Two sloping members, one at each side, stop the front of a welded machine frame from leaning sideways. Design one that serves both sides.

- It runs from the top of a floor-level rail to the underside of a waist rail. These faces are level and 850 mm apart.
- Measured from the post's inner face, its centre line meets the lower rail at 65 and the upper at 778.
- Rails and post are 100 mm square tube with their faces in one plane, and the brace mustn't stand out from it.
- When the moving bridge hits its end stops the frame takes 2.8 kN sideways. Assume that one brace carries it all, in either direction.
- It is painted with the frame, and stands indoors.

Yearly need: 30.

Rising 850 over 713 puts the brace at 50° to the rails. On its centre line it is 850 / sin 50° = 1,110 long. Both rails are level, so the two mitres are parallel and the same piece fits either side when turned over.

The force along it is 2,800 / cos 50° = 4.4 kN. S355 tube of 100 x 100 x 5 has 1,900 mm², so that is only 2.3 MPa. A lighter tube would carry it, but this one is as wide as the rails, lies flush with them and can be welded all round. Each cut end bears on 130 mm of rail.

It is sawn from stock with a mitre at each end. One 3.5 hole at mid-length vents the tube while both ends are welded shut.

The part in OpenSCAD (millimetres):

```openscad
// Front brace. It lies along x about its own middle: its lower end is at -x,
// and its +y face looks up and toward the post.

$fn = 96;

BASE = 85;
WAIST = 1135;
TUBE = 100;
WALL = 5;
CORNER = 6;
BRACE_RISE = WAIST - BASE - 2 * TUBE;
FRONT_BRACE_ANGLE = 50;
VENT = 3.5;  // lets the air out of a tube as it is welded shut
eps = 0.01;

module rounded_square(size, r) {
    offset(r = r) square(size - 2 * r, center = true);
}

// Hollow section, centred on the origin and lying along x.
module tube(long, size = TUBE, wall = WALL, corner = CORNER) {
    rotate([90, 0, 90])
        linear_extrude(height = long, center = true)
            difference() {
                rounded_square(size, corner);
                rounded_square(size - 2 * wall, corner - wall);
            }
}

// Length on the centre line of a brace between two level rails.
function brace_length(angle) = BRACE_RISE / sin(angle);

// Both mitres of a brace between two level rails.
function brace_mitre(angle) = angle - 90;

module mitred(long, start, end) {
    y = TUBE * 0.6;
    difference() {
        intersection() {
            tube(long + 2 * TUBE);
            linear_extrude(height = 2 * TUBE, center = true)
                polygon([
                    [-long / 2 - y * tan(start), -y],
                    [long / 2 - y * tan(end), -y],
                    [long / 2 + y * tan(end), y],
                    [-long / 2 + y * tan(start), y]
                ]);
        }
        translate([0, TUBE / 2 + eps, 0])
            rotate([90, 0, 0])
                cylinder(d = VENT, h = WALL + 2 * eps);
    }
}

mitred(
    brace_length(FRONT_BRACE_ANGLE),
    brace_mitre(FRONT_BRACE_ANGLE),
    brace_mitre(FRONT_BRACE_ANGLE)
);
```
